A robot's wrist swings between the two cheeks of a fork. On one side it needs a hollow pivot with a drive shaft running through it. The wrist is put between the cheeks first; the pivot follows from outside.

Distances run along the pivot's axis from the wrist's centre. The wrist body's face is at 40 mm, with a 35 mm bore and six M3 threads on a 42.5 mm circle. The fork carries a ball bearing, 50 × 72 × 12, from 41 to 53 mm. The drive shaft runs in two bearings of 28 mm outside diameter, at 24 to 32 and 47 to 55 mm, with a 28 mm lip seal between them. A pulley turns beyond 58.5 mm.

Grease from the gears inside the wrist must not reach the pulley's belt. The pivot carries up to 0.9 kN across its axis. Yearly need: 400.

Spigot, bearing seat and bore must run true to each other here, with thin walls between them. I turn the trunnion from tempered 42CrMo4 and grind the bearing seat.

A 34.97 mm spigot centres it in the wrist body and takes the cross load, so the six M3 screws only clamp. They pass through 15 mm of metal on the 42.5 mm circle, between the inner and outer bearings. The 50.01 mm seat grips the fork bearing's inner ring, and a 55 mm collar outside it stops the ring.

Inside, one straight 28 mm bore takes both shaft bearings and the seal, and ends on a 26 mm lip at 24 mm. The lip seal closes the shaft. An O-ring in a groove on the spigot closes the other way out for grease; 2.3 mm of wall remains under the groove. The trunnion ends at 55 mm, flush with the outer bearing, which leaves 3.5 mm before the pulley for a retaining plate.

The part in FreeCAD (millimetres):

```python
"""Trunnion."""

import math
import FreeCAD as App
import Part
from FreeCAD import Vector

UP = Vector(0, 0, 1)
CLEARANCE = {3: 3.4, 4: 4.5, 5: 5.5, 6: 6.6, 8: 9, 10: 11, 12: 13.5, 16: 18}
LEAD_IN = 0.6  # chamfer at the mouth of every seat


def ring(z, pcd, count):
    """The points of a bolt circle."""
    angles = [2 * math.pi * i / count for i in range(count)]
    return [Vector(pcd / 2 * math.cos(a), pcd / 2 * math.sin(a), z) for a in angles]


FOREARM_SIDE = 53
GEAR_BEARING = (12, 28, 8)
WRIST_SIDE = 40
GEAR_BEARING_Z = (24, 47)
TRUNNION_GROOVE = (32.6, 35, 37.1)  # diameter, from, to
TRUNNION_SPIGOT_D = 35
TRUNNION_PCD = 42.5
TRUNNION_END = GEAR_BEARING_Z[1] + GEAR_BEARING[2]
TRUNNION = [(26, 22), (TRUNNION_SPIGOT_D - 0.03, 22, LEAD_IN), (TRUNNION_SPIGOT_D - 0.03, TRUNNION_GROOVE[1]), *[(TRUNNION_GROOVE[0], z) for z in TRUNNION_GROOVE[1:]], (TRUNNION_SPIGOT_D - 0.03, TRUNNION_GROOVE[2]),
            (TRUNNION_SPIGOT_D - 0.03, WRIST_SIDE), (50.01, WRIST_SIDE, LEAD_IN), (50.01, FOREARM_SIDE), (55, FOREARM_SIDE),
            (55, TRUNNION_END, 0.4), (GEAR_BEARING[1], TRUNNION_END, LEAD_IN), (GEAR_BEARING[1], GEAR_BEARING_Z[0]), (26, GEAR_BEARING_Z[0])]
TRUNNION_BOLTS = ring(WRIST_SIDE - 0.5, TRUNNION_PCD, 6)


def turned(profile):
    """A turned profile, revolved about z."""
    corners = [Vector(p[0] / 2, 0, p[1]) for p in profile]
    points = []
    for i, p in enumerate(profile):
        corner = corners[i]
        if len(p) == 3:  # diameter, z, chamfer
            for neighbour in (corners[i - 1], corners[(i + 1) % len(corners)]):
                points.append(corner + (neighbour - corner).normalize() * p[2])
        else:
            points.append(corner)
    half = Part.Face(Part.makePolygon(points + points[:1]))
    return half.revolve(Vector(0, 0, 0), UP, 360)


holes = [Part.makeCylinder(CLEARANCE[3] / 2, TRUNNION_END - WRIST_SIDE + 1, at, UP) for at in TRUNNION_BOLTS]
result = turned(TRUNNION).cut(holes)
Part.show(result)
```
